A household robot vacuum charges through two metal contacts under its nose, each of which meets a sprung strip 10 mm wide that slides under it from ahead and carries up to 1.5 A at 20 V. Measured upward from the outer face of the bottom cover, the contact passes a 10 mm hole in the cover and sits in a 4.6 mm hole through a plastic boss that runs from 1 mm to 9.5 mm, with a lead soldered to its upper end. It must stand out below the cover to be reached, but by less than 2 mm because the robot also slides over door sills; floors are wet at times, and 200,000 are needed a year.

The shape is a headed pin, so it is cold-headed from brass wire: brass conducts and solders well, and heading wastes no metal. Five micrometres of nickel protect it from damp and rubbing.

The head is 9 mm across, which clears the cover's hole by 0.5 mm all round, and 2.2 mm thick. Seated on the boss, it stands 1.2 mm below the cover. Its edge is a cone from 9 mm down to a flat 5 mm face, so that the strip, or a sill, rides up on it instead of catching.

The 4.5 mm shank leaves 0.05 mm all round for glue. With 14 mm of total length it comes out 3.3 mm above the boss, enough to solder the lead. A 0.4 mm chamfer leads it into the hole.

The model, in CadQuery:

```python
"""Charging stud, head down. z runs upward from its contact face, which lies 1.2 mm below the cover's outer face."""

import cadquery as cq

STUD_D = 4.5
STUD_HEAD = 9
STUD_HEAD_T = 2.2
STUD_L = 14
STUD_FACE, STUD_PROUD = 5, 1.2


# profile of radius and height, revolved about z
result = (
    cq.Workplane("XZ")
    .polyline([(0, 0), (STUD_FACE / 2, 0), (STUD_HEAD / 2, STUD_PROUD), (STUD_HEAD / 2, STUD_HEAD_T), (STUD_D / 2, STUD_HEAD_T),
               (STUD_D / 2, STUD_L - 0.4), (STUD_D / 2 - 0.4, STUD_L), (0, STUD_L)])
    .close()
    .revolve(360, (0, 0), (0, 1))
)
```
